- Purpose: fixes the flight controller of a small quadcopter to its frame plate and keeps motor vibration from its gyro.
- Plate: flat metal, with an unbroken area of 21.2 x 12.8 mm between its openings, centred under the pad.
- Board: 34.5 x 20 mm, 1 mm thick, about 3.5 g. Its middle lies 3.25 mm nearer the tail than the pad's. Plugs stand 1.55 mm above it.
- A battery lead 1.8 mm thick enters between board and plate at the tail end.
- The plug of the next module ends 8.6 mm above the plate, and loose wires 0.8 mm thick run below it.
- Worst load: a landing at about 22 g.
- The board must come off for repair.
- 10,000 needed a year.

Screws would carry vibration straight into the gyro, so the board rests on soft foam with adhesive on both faces, which can be peeled off for repair. If the craft lands on its back at 22 g, the 3.5 g board pulls with about 0.75 N. Over roughly 160 mm² that is 0.005 MPa on average. Because the board sits 3.25 mm off the middle of the 18 mm length, the pull at the pad's tail edge is about twice that, 0.01 MPa, still very little for an adhesive.

The pad is 18 x 9 mm. That keeps it 1.6 mm or more inside the plate's unbroken area, so no sticky edge hangs over an opening. At 3 mm thick it leaves 1.2 mm beside the battery lead. Above the plugs, 8.6 - 3 - 1 - 1.55 leaves about 3 mm for the loose wires.

A steel-rule die cuts it from sheet. The corners are rounded to 1 mm, which also makes them slower to lift.

The model, in FreeCAD:

```python
"""Controller pad."""

import FreeCAD as App
import Part
from FreeCAD import Vector

CORNER_R = 1
FC_PAD = (18, 9, 3)


def make_pad(length, width, thickness):
    """Foam, adhesive on both faces."""
    pad = Part.makeBox(length, width, thickness, Vector(-length / 2, -width / 2, 0))
    corners = [
        e for e in pad.Edges
        if e.BoundBox.ZLength > thickness / 2
    ]
    return pad.makeFillet(CORNER_R, corners)


result = make_pad(*FC_PAD)
Part.show(result)
```
